You're designing the lower of two parallel bars in a tool arm's forearm. Datum: the rear pivot, x forward along the bar, z up.

- Pivots at x = 0 and 560, each a 22 mm steel sleeve across the bar, between plates 64 mm apart.
- A 5 mm locking plate lies on the left flank, held by two M8 screws at x = 90 and 120. Leave 1 mm free each side.
- The upper bar is 40 mm high. The bars' axes close to 67 mm, and fingers need 25 mm between the bars.
- With the arm up, a rocker's nose, 26 mm wide and of 10 mm radius, dips in at x = 56, its centre at z = 13.6. From there a 12 mm rod rises forward at 13 degrees.

Locked and out of balance by 10 kg, the bar bends with 55 N m. Indoors, 150 a year.

Two limits set the section. The finger gap allows 67 − 20 − 25 = 22 mm above the axis, and the plates allow 52 mm of width. A 50 × 40 mm box tube with 4 mm walls fits both and leaves 27 mm between the bars. It is 6061, sawn to 598 mm, with 19 mm beyond each pivot. The 22 mm seats are reamed through both walls in one set-up, which keeps them in line.

The rocker's nose needs an opening in the top wall. It is 30 mm wide, 2 mm clear each side, and runs from the rear end to x = 140. The rod leaves the bar's top at about x = 110; the extra 30 mm gives it 7 mm over the window's front edge. A nut strip for the locking plate's screws also goes in here.

The rod can trap fingers. When the arm rises it closes on the bar's top, to 7 mm at the window's front edge, and leaves less than the needed 25 mm as far as x = 217. So both sides of that gap get a guard from the rear plates to x = 220, at every height of the arm. The bars part to 53 mm, and no single leaf can span that: the upper bar's rear sleeve, its grab handle and the rocker's 16 mm spacers are in the way. Each side therefore has two leaves that overlap. The inner one is 3 mm acetal, screwed flush to its bar's flank. The outer one is 1.5 mm steel, held 4 mm off the flank, which leaves 1.5 mm to the plates.

This bar carries two of the leaves, each on two M4 screws:

- Left, outer: from x = 10 to 220. Ahead of x = 79 it stands 58 mm above the bar's top, so it always laps the upper bar. Behind that it stands 33 mm, to pass under the upper bar's sleeve. Its lower edge runs 1 mm above the locking plate, and its rear end is notched 1 mm clear of the rocker's spacer.
- Right, inner: from x = 22 to 120, 25 mm above the bar's top. The grab handle's bracket comes down to 27 mm.

The other two are asked of the upper bar's designer, measured forward from its rear pivot and down from its underside:

- Left, inner: from 15 to 125 mm, 31 mm deep, with its lower inside edge chamfered to glide over this bar.
- Right, outer: from 8 to 262 mm, 58 mm deep, but only 50 mm behind 54 and 30 mm behind 21, to pass this bar's rear sleeve and the rocker's spacer. It is slotted for the grab handle's bracket, and its screws sit at least 36 mm from the pivot, clear of the plates.

Where both leaves of a side are needed, they reach 33 + 31 = 64 mm on the left and 25 + 30 = 55 mm on the right, over the 53 mm. Near the foot of the lift the left leaf's notch stays open, but it passes nothing thicker than 6 mm, and the rocker runs 17 mm behind it. The outer leaves' edges are rounded and stand only 2.5 mm proud of the inner ones, so a finger rides over them. The arm must not be used without all four leaves.

The leaves are pieces of their own. The model below has the threads for this bar's two, at mid-height, where bending hardly strains the wall.

The window makes the weakest section: 55 N m gives about 14 MPa.

The part in build123d (millimetres):

```python
"""Lower bar."""

from math import acos, sin, tan
from build123d import *

LEAD = 0.5  # lead-in chamfer
CLEAR = {3: 3.4, 4: 4.5, 5: 5.5, 6: 6.6, 8: 9, 10: 11, 12: 13.5}
BAR_L = 560
BAR_W, BAR_H, BAR_WALL, BAR_R, BAR_END = 50, 40, 4, 5, 19
SLEEVE_D = 22
LOWER_WINDOW = (-2 * BAR_END, 140, 30)
SECTOR_SCREW_X = (90, 120)
GUARD_SCREW_D, LEFT_GUARD_X, RIGHT_GUARD_X = 4, (145, 210), (35, 105)  # finger guards


def R(radius):
    """Marks a corner of an outline as rounded; a plain third number chamfers it."""
    return -radius


def outline(points, plane=Plane.XY):
    """A face through corners (x, y), (x, y, chamfer) or (x, y, R(radius))."""
    corners = []
    for before, here, after in zip(points[-1:] + points[:-1], points, points[1:] + points[:1]):
        p, size = Vector(*here[:2]), here[2] if len(here) > 2 else 0
        a, b = (Vector(*before[:2]) - p).normalized(), (Vector(*after[:2]) - p).normalized()
        half = acos(max(-1, min(1, a.dot(b)))) / 2
        leg = size if size >= 0 else -size / tan(half)
        crown = p + (a + b).normalized() * (size - size / sin(half)) if size < 0 else None
        corners.append((p + a * leg, crown, p + b * leg))
    edges = []
    for (start, crown, end), following in zip(corners, corners[1:] + corners[:1]):
        if (end - start).length > 1e-6:
            edges.append(Edge.make_line(start, end) if crown is None else Edge.make_three_point_arc(start, crown, end))
        if (following[0] - end).length > 1e-6:
            edges.append(Edge.make_line(end, following[0]))
    return plane * Face(Wire(edges))


def half_section(points):
    """The section of a turned piece, through corners (radius, z)."""
    return outline(points, Plane.XZ)


def turned_hole(points):
    """A hole that goes down from the current locations, through corners (radius, z)."""
    BasePartObject(Solid.revolve(half_section([(0, points[0][1]), *points]), 360, Axis.Z), mode=Mode.SUBTRACT)


def seat_hole(d, depth, lead=LEAD):
    turned_hole([(d / 2 + lead, 0), (d / 2, -lead), (d / 2, -depth), (0, -depth)])


def plain_hole(d, depth):
    turned_hole([(d / 2, 0), (d / 2, -depth), (0, -depth)])


def beside(x, y, z):
    """A place on a side face, with its own z pointing away from the middle plane."""
    return Pos(x, y, z) * Rot(90 if y < 0 else -90, 0, 0)


def bar_tube():
    with BuildPart() as part:
        with BuildSketch(Plane.YZ.offset(-BAR_END)):
            RectangleRounded(BAR_W, BAR_H, BAR_R)
            RectangleRounded(BAR_W - 2 * BAR_WALL, BAR_H - 2 * BAR_WALL, BAR_R - BAR_WALL, mode=Mode.SUBTRACT)
        extrude(amount=BAR_L + 2 * BAR_END)
        with Locations(*[beside(x, BAR_W / 2, 0) for x in (0, BAR_L)]):
            seat_hole(SLEEVE_D, BAR_W)
    return part.part


def window(start, end, width):
    half = width / 2
    return outline([(x, y, R(9)) for x, y in ((start, -half), (end, -half), (end, half), (start, half))])


with BuildPart() as part:
    add(bar_tube())
    extrude(window(*LOWER_WINDOW), amount=BAR_H, dir=(0, 0, 1), mode=Mode.SUBTRACT)  # takes the rocker's nose when the arm is up
    with Locations(*[beside(x, BAR_W / 2, 0) for x in SECTOR_SCREW_X]):
        plain_hole(CLEAR[8], BAR_WALL)
    with Locations(*[beside(x, BAR_W / 2, 0) for x in LEFT_GUARD_X], *[beside(x, -BAR_W / 2, 0) for x in RIGHT_GUARD_X]):  # M4 for the finger guards
        plain_hole(GUARD_SCREW_D, BAR_WALL)

result = part.part
```
